A power strip needs one conductor that feeds the same pole of six outlets in a row. Two go in each strip, so 1,000,000 a year.

Datum: the surface the conductor rests on, under the middle of the first outlet.
- Outlets every 28.5 mm. The deck's top is 19.2 mm above the rest.
- Plug blades come straight down, 6.35 mm wide along the row, 1.40 to 1.5 thick and 15.9 to 18.3 long. They may arrive slightly off centre.
- Hold each blade against 6.5 N; let go below 33 N.
- Carry 15 A from a terminal 16 mm before the first outlet, where a 14 AWG core and an 18 AWG wire are soldered.
- Room between outlets: 3.1 mm wide, 5.9 high. At each outlet: 12.7 long, 5.5 wide, 12.7 high. At the terminal, more than 12.5 before the first outlet: 14 high.
- Dry indoor air.

One strip serves all six outlets, so there are no joints between them. It is 0.4 mm C50715, a low-tin phosphor bronze with 35 % of copper's conductivity, which springs and conducts, cut in a progressive die and closed into a U over a mandrel.

At each outlet both legs rise into fingers 12 mm wide. They lean in to a gap of 0.44 mm, then flare to a 3.3 mm mouth that catches a blade off centre. A 1.40 mm blade spreads each finger 0.48 mm. As a cantilever 8.5 long that gives about 17 N, so two fingers hold 6.8 N at a friction of 0.2. On slipperier blades they fall short of 6.5 N. A 1.5 mm blade already brings about 480 MPa, so I don't stiffen them.

Between outlets the walls stay 5.7 high, under the 5.9 limit. That leaves about 5 mm² of metal and 1.6 mΩ end to end, 0.4 W at 15 A. The terminal has a 2.6 mm eye in each leg, so wires can be hooked in before soldering.

CAD program (FreeCAD, mm):

```python
"""Blade bar."""

import math

import FreeCAD as App
import Part
from FreeCAD import Vector

LENGTH = 258.5
WIDTH = 50
DECK = 25
OUTLETS, PITCH, FIRST = 6, 28.5, 94.5
OUTLET_X = [FIRST + i * PITCH for i in range(OUTLETS)]
BAR_CORNER = 0.7
EYE_D, EYE_Z, FLAG_L, FLAG_H = 2.6, 4.8, 5.6, 7.5  # the terminal: core and tap are hooked through its eye, then soldered
BLADE_BAR = dict(t=0.4, web=0.5, leg=8.4, lean=5.6, flare=35, lip=2.1, wall=5.7, finger=12, offset=0, eye=78.5)  # throat 0.44, 17 N a finger


def strip_sides(start, heading, steps, thickness, radius):
    """Points along both sides of a strip that runs through steps of (straight length, bend angle)."""
    (x, y), way = start, math.radians(heading)
    left, right = [], []

    def station():
        dx, dy = -math.sin(way) * thickness / 2, math.cos(way) * thickness / 2
        left.append((x + dx, y + dy))
        right.append((x - dx, y - dy))

    station()
    for length, angle in steps:
        x, y = x + length * math.cos(way), y + length * math.sin(way)
        station()
        if angle:
            r = math.copysign(radius + thickness / 2, angle)
            cx, cy = x - r * math.sin(way), y + r * math.cos(way)
            for _ in range(2):  # middle and end of the bend
                way += math.radians(angle) / 2
                x, y = cx + r * math.sin(way), cy - r * math.cos(way)
                station()
    return left, right


def bar_steps(bar):
    """From the middle of the web: leg leaning in, then the flared lead-in."""
    return [(bar["web"] / 2, 90 + bar["lean"]), (bar["leg"], -bar["lean"] - bar["flare"]), (bar["lip"], 0)]


def bar_edge(bar, top, flag, wall):
    """Corners along a bar's free edge, from the terminal to the last finger."""
    left, right = (bar["eye"] - FIRST + side * FLAG_L / 2 for side in (-1, 1))
    corners = [(left, flag), (right, flag), (right, wall)]
    for outlet in OUTLET_X:
        left, right = (outlet - FIRST + bar["offset"] + side * bar["finger"] / 2 for side in (-1, 1))
        corners += [(left, wall), (left, top), (right, top), (right, wall)]
    return corners[:-1]


bar = BLADE_BAR

edge = bar_edge(bar, DECK, FLAG_H, bar["wall"])
a, b = strip_sides((0, bar["t"] / 2), 0, bar_steps(bar), bar["t"], 2 * bar["t"])
a, b = ([Vector(-LENGTH, y, z) for y, z in points] for points in (a, b))

profile = Part.Wire([
    Part.LineSegment(a[0], a[1]).toShape(),
    Part.Arc(a[1], a[2], a[3]).toShape(),
    Part.LineSegment(a[3], a[4]).toShape(),
    Part.Arc(a[4], a[5], a[6]).toShape(),
    Part.LineSegment(a[6], a[7]).toShape(),
    Part.LineSegment(a[7], b[7]).toShape(),
    Part.LineSegment(b[7], b[6]).toShape(),
    Part.Arc(b[6], b[5], b[4]).toShape(),
    Part.LineSegment(b[4], b[3]).toShape(),
    Part.Arc(b[3], b[2], b[1]).toShape(),
    Part.LineSegment(b[1], b[0]).toShape(),
    Part.LineSegment(b[0], a[0]).toShape(),
])
half = Part.Face(profile).extrude(Vector(2 * LENGTH, 0, 0))
strip = half.fuse(half.mirror(Vector(0, 0, 0), Vector(0, 1, 0))).removeSplitter()

outline = [(edge[-1][0], -1), *edge[::-1], (edge[0][0], -1), (edge[-1][0], -1)]
side = Part.Face(Part.makePolygon([Vector(x, WIDTH / 2, z) for x, z in outline])).extrude(Vector(0, -WIDTH, 0))
corners = [e for e in side.Edges if e.BoundBox.YLength > WIDTH / 2 and 0 < e.CenterOfMass.z < DECK / 2]
side = side.makeFillet(BAR_CORNER, corners)

eye = Part.makeCylinder(EYE_D / 2, WIDTH, Vector(bar["eye"] - FIRST, WIDTH / 2, EYE_Z), Vector(0, -1, 0))

result = strip.common(side).cut(eye)
Part.show(result)
```
